The first gear of a small robot's drive sits on the shaft of a bought 130-size motor. Distances are from the motor's front face.

- Shaft: 2 mm steel, knurled from 5 to 8.5 mm, ending at 9.5 mm.
- Mate: an acetal crown gear of 24 teeth, module 0.5, whose axis crosses the shaft at 12.5 mm. Its teeth lie between 5.7 and 6.7 mm, with tips 1.8 mm and roots 3.1 mm from the shaft's axis.
- Reduction wanted: 2.67 to 1.
- It passes through a round hole of 6.2 mm when the motor is fitted.
- Torque 2.5 mN·m at stall; speed 9,600 rpm.
- It must stay tight without glue.

The yearly need is 2,000.

A reduction of 2.67 from 24 teeth means nine teeth here. So few would have thin roots, so I shift the profile by +0.25 to thicken them. The tip radius becomes 2.88 mm, which passes the 6.2 mm hole and stays 0.2 mm off the crown's roots.

It is moulded in nylon, which runs well on acetal and stretches enough for a press fit. The bore is 1.9 mm, held between 1.88 and 1.97 mm, so even the largest still grips the 2 mm shaft. At nominal size the hub stretches by 0.1/1.9, about 5 %. That is high, and long-term grip needs a test. The wall between bore and tooth root is 0.7 mm.

The 5 mm length covers the whole knurl and reaches past the crown's teeth on both sides. A 0.3 mm chamfer at one end of the bore starts the shaft straight.

CAD program (CadQuery, mm):

```python
"""Motor pinion. z = 0 is its end toward the motor, 4.5 mm from the motor's front face."""

from math import acos, cos, pi, radians, sin, tan
import cadquery as cq

LEAD_IN = 0.3
MODULE, PRESSURE_ANGLE, BACKLASH = 0.5, 20, 0.05
MOTOR_PINION = (9, 0.25, 1, 1.4)
MOTOR_PINION_L = 5
PINION_BORE = 1.9


def polar(r, angle):
    return r * cos(angle), r * sin(angle)


def teeth(gear):
    """Involute outline with a tooth on +x."""
    count, shift, addendum, dedendum = gear
    pitch_r, angle = MODULE * count / 2, radians(PRESSURE_ANGLE)
    base, root, tip = pitch_r * cos(angle), pitch_r + MODULE * (shift - dedendum), pitch_r + MODULE * (shift + addendum)
    thickness = MODULE * (pi / 2 + 2 * shift * tan(angle)) - BACKLASH

    def half(r):
        roll = acos(min(base / r, 1))
        return thickness / (2 * pitch_r) + tan(angle) - angle - tan(roll) + roll

    radii = (root, (root + tip) / 2, tip)
    outline = cq.Workplane("XY").moveTo(*polar(root, -half(root)))
    for k in range(count):
        at = 2 * pi * k / count
        rise = [polar(r, at - half(r)) for r in radii]
        fall = [polar(r, at + half(r)) for r in reversed(radii)]
        outline = (
            outline.threePointArc(rise[1], rise[2])
            .lineTo(*fall[0])
            .threePointArc(fall[1], fall[2])
            .lineTo(*polar(root, at + 2 * pi / count - half(root)))
        )
    return outline.close()


pinion = (
    teeth(MOTOR_PINION)
    .extrude(MOTOR_PINION_L)
    .faces(">Z")
    .workplane(origin=(0, 0, 0))
    .hole(PINION_BORE)
    .faces("<Z")
    .edges(cq.selectors.NearestToPointSelector((0, 0, 0)))
    .chamfer(LEAD_IN)
)

result = pinion
```
